This bracket carries the worm and motor of one axis of the robot's camera head. Datum: the worm's axis beside the wheel's centre; x along the worm toward the motor, y toward the wheel, z along the wheel's axis, in mm.

The wheel is 63.5 across, at y 37. The worm, 16.5 across, runs in two 608 bearings (8 × 22 × 7) from x −31 to −24 and from 22 to 29. Its end float must be adjustable. The NEMA 17 motor's face is at x 47: pilot 22, M3 screws at ±15.5 on one diagonal. A coupling of 14 by 14 lies between, with set screws at x 34 and 41.

The case wall is at z −23. A bearing sleeve, 62 across, stands out of it round the wheel's axis, up to z −10. M4 screws come through the wall at x −30 and 33, y −13; the first has play, so that the bracket can swing to set the mesh. Behind the worm there is room to y −23. A position reader's M3 screw enters at x −29, y −16, z 20. Worm thrust reaches 1,200 N. 120 a year.

The mesh depends on both bearings being in line, so I bore both seats right through in one pass, 22 mm across, from the far end. The bore stops at x 29, where a 17 mm hole goes on for the coupling. That step takes the near bearing's thrust. At the far end an M24 × 1 thread takes a hollow screw, which presses on the other bearing and sets the end float.

The block is 88 by 42 by 43 mm. A 65 mm round cut, right through the block, gives the wheel and the bearing sleeve room, and a slot from x −23 to 21 opens the top over the worm. The floor under it stays 11 mm thick and joins the two ends.

The motor's register is cut on the same axis. Two 4 mm holes from above reach the coupling's set screws. The M4 threads are 63 mm apart, so the bracket swings finely about one of them.

It is milled from 6061-T6: light, and strong enough at the near bearing's step. The outer ring's flat face reaches only from about 19.2 to 21.4 mm across, which is 70 mm², so 1,200 N presses on the step with 17 MPa; the metal yields at about 240.

The part in build123d (millimetres):

```python
"""Worm bracket. The worm lies along x; the wheel stands toward +y."""

import math
from collections import namedtuple
from build123d import *

X = Vector(1, 0, 0)
Z = Vector(0, 0, 1)
BOTH = (1, -1)
PITCH = {2: 0.4, 3: 0.5, 4: 0.7, 5: 0.8, 6: 1, 8: 1.25, 10: 1.5, 24: 1}  # coarse, but for M24
WORM_BEARING = (8, 22, 7, 12.1)
WORM_MODULE = 1.25
WORM_TEETH = 48
WORM_D = 14
WORM_RISE = 23
WORM_OFF, WORM_SEATS = (WORM_MODULE * WORM_TEETH + WORM_D) / 2, (-24, 22)
WORM_BRACKET_X, WORM_BRACKET_W, WORM_BRACKET_TOP, WORM_BRACKET_SLOT, WORM_BRACKET_SCREWS = (-41, 47), 42, 20, (-23, 21, -12), ((-30, -13), (33, -13))
WORM_LOCK = (24, 5)
COUPLING = (14, 14)
COUPLING_SET_X = (34, 41)
MOTOR_BOLT = 15.5
MOTOR_PILOT = (22, 2)
READER_SCREW = (-29, -16)
Bore = namedtuple("Bore", "at way d depth kind sink", defaults=("through", 0))  # kind: through, blind, ream, ream blind, tap, tap through


def pilot_depth(hole):
    return hole.depth + 3 * PITCH[hole.d] if hole.kind == "tap" else hole.depth


def drill(holes):
    """Cuts holes; blind ones end in the drill's point, and a blind thread has its pilot under it."""
    tools = []
    for hole in holes:
        way, at = Vector(hole.way).normalized(), Vector(hole.at)
        tools.append(Solid.make_cylinder(hole.d / 2, hole.depth, Plane(at, z_dir=way)))
        if hole.kind in ("blind", "ream blind", "tap"):
            r = round(hole.d - PITCH[hole.d], 1) / 2 if hole.kind == "tap" else hole.d / 2
            if hole.kind == "tap":
                tools.append(Solid.make_cylinder(r, pilot_depth(hole) - hole.depth, Plane(at + way * hole.depth, z_dir=way)))
            tools.append(Solid.make_cone(r, 0, r * math.tan(math.radians(20)), Plane(at + way * pilot_depth(hole), z_dir=way)))
        if hole.sink:
            tools.append(Solid.make_cone(hole.sink / 2, hole.d / 2, (hole.sink - hole.d) / 2, Plane(at, z_dir=way)))
    add(tools, mode=Mode.SUBTRACT)


def rod(d, start, end, mode=Mode.ADD):
    way = Vector(end) - Vector(start)
    add(Solid.make_cylinder(d / 2, way.length, Plane(start, z_dir=way)), mode=mode)


def brick(x, y, z, mode=Mode.ADD):
    add(Solid.make_box(x[1] - x[0], y[1] - y[0], z[1] - z[0], Plane((x[0], y[0], z[0]))), mode=mode)


WORM_ENDS = (WORM_SEATS[0] - WORM_BEARING[2], WORM_SEATS[1] + WORM_BEARING[2])
MOTOR_SCREWS = [(s * MOTOR_BOLT, s * MOTOR_BOLT) for s in BOTH]
WORM_BRACKET_HOLES = [
    *[Bore((x, y, -WORM_RISE), Z, 4, 10, "tap") for x, y in WORM_BRACKET_SCREWS], *[Bore((x, 0, WORM_BRACKET_TOP), -Z, 4, WORM_BRACKET_TOP - 7) for x in COUPLING_SET_X],
    *[Bore((WORM_BRACKET_X[1], y, z), -X, 3, 7.5, "tap") for y, z in MOTOR_SCREWS], Bore((*READER_SCREW, WORM_BRACKET_TOP), -Z, 3, 7, "tap"),
]
WORM_BRACKET_BORES = [  # both bearing seats, the lock screw's thread, the coupling's room and the motor's register
    Bore((WORM_BRACKET_X[0], 0, 0), X, WORM_BEARING[1], WORM_ENDS[1] - WORM_BRACKET_X[0]), Bore((WORM_BRACKET_X[0], 0, 0), X, WORM_LOCK[0], WORM_LOCK[1] + 1.5),
    Bore((WORM_BRACKET_X[1], 0, 0), -X, COUPLING[0] + 3, WORM_BRACKET_X[1] - WORM_ENDS[1]), Bore((WORM_BRACKET_X[1], 0, 0), -X, MOTOR_PILOT[0], MOTOR_PILOT[1] + 0.5),
]

with BuildPart() as bracket:
    brick(WORM_BRACKET_X, (-WORM_BRACKET_W / 2, WORM_BRACKET_W / 2), (-WORM_RISE, WORM_BRACKET_TOP))
    rod(WORM_MODULE * WORM_TEETH + 5, (0, WORM_OFF, -30), (0, WORM_OFF, 30), Mode.SUBTRACT)
    brick(WORM_BRACKET_SLOT[:2], (-30, 30), (WORM_BRACKET_SLOT[2], 30), Mode.SUBTRACT)
    drill(WORM_BRACKET_BORES + WORM_BRACKET_HOLES)

result = bracket.part
```
